Water jets must not enter a servo motor at the joint between its housing and its rear shield, which may reach 100 °C at full load. With the shaft axis as datum, the flat gap is 1.2 mm high, held by four metal feet that lie beyond 36 mm in both x and y and outside a 114 mm circle, and carry the screws; outside it ends with the shield's plate, 111 mm square; inside it lies the shield's 104 mm spigot, a 4 mm dowel crosses it at x 29, y −50, and at the top a lead duct 28 mm wide opens through it up to y = 58, under a pad 37 mm wide that ends at y = 61. The seal is renewed whenever the shield comes off, and production takes 3,000 a year.

The joint isn't round, because the lead duct breaks out of the circle at the top. An O-ring would need a groove round that detour; a flat gasket follows it for the price of a steel-rule die.

The sheet is 1.5 mm NBR, so the 1.2 mm gap squeezes it by 20 %. The feet set that squeeze, however hard the screws are pulled. The outline stops 1.4 mm short of the feet, which gives the rubber room to bulge. The screws stand outside it and need no holes.

The inner edge is 103.8 mm across, snug on the spigot, and the dowel hole clocks it, so it stays on the shield during assembly. The narrowest strip is 3 mm, over the duct; at the sides it is 3.6 mm. At 100 °C NBR is near its limit, which I accept for a part renewed at overhaul.

The part in FreeCAD (millimetres):

```python
"""Shield gasket. It goes on the shield first: snug on the spigot, and clocked by the dowel."""

import FreeCAD as App
import Part
from FreeCAD import Vector

REGISTER_SLIP = 0.01  # flange and shield carry the bearings: their spigots are h6 in H7 seats, and centre the rotor in the stator
GASKET_T = 1.5
DOWEL_D = 4
FRAME = 115
FEET_D, FEET_FROM = 114, 36  # four feet round the shield's bolts stand above the gasket's seat
DUCT_TOP = 62
DUCT_WALL = 4
DUCT_INSIDE = 28
REAR_SPIGOT_D = 104
REAR_DOWEL = (29, -50)
SHIELD_PLATE = 111
SHIELD_CLIP = 8
PAD_W = 37
PAD_TOP = 61


def upright_edges(shape):
    return [e for e in shape.Edges if e.BoundBox.ZLength > GASKET_T / 2]


def centred_box(length, width):
    return Part.makeBox(length, width, GASKET_T, Vector(-length / 2, -width / 2, 0))


def clipped_square(side, clip, blend):
    outline = centred_box(side, side)
    outline = outline.makeChamfer(clip, upright_edges(outline))
    return outline.makeFillet(blend, upright_edges(outline))


def rounded_box(length, width, radius, top):
    """A box with round corners, centred on x, with its far side at y = top."""
    box = Part.makeBox(length, width, GASKET_T, Vector(-length / 2, top - width, 0))
    return box.makeFillet(radius, upright_edges(box))


def between_feet(ease=0):
    """The part of the rear face that the gasket may take."""
    seat = Part.makeCylinder(FEET_D / 2 - ease, GASKET_T)
    length, width = 2 * FRAME, 2 * (FEET_FROM - ease)
    return seat.multiFuse([centred_box(length, width), centred_box(width, length)]).removeSplitter()


REAR_SPIGOT_R = (REAR_SPIGOT_D - REGISTER_SLIP) / 2

gasket = clipped_square(SHIELD_PLATE, SHIELD_CLIP, 4)
gasket = gasket.fuse(rounded_box(PAD_W - 1, 20, 2.5, PAD_TOP)).removeSplitter()
gasket = gasket.common(between_feet(1.4))  # room to bulge
gasket = gasket.cut(Part.makeCylinder(REAR_SPIGOT_R - 0.1, GASKET_T))
gasket = gasket.cut(Part.makeCylinder(DOWEL_D / 2, GASKET_T, Vector(*REAR_DOWEL, 0)))
gasket = gasket.cut(rounded_box(DUCT_INSIDE, 20, 2, DUCT_TOP - DUCT_WALL))

result = gasket.removeSplitter()
Part.show(result)
```
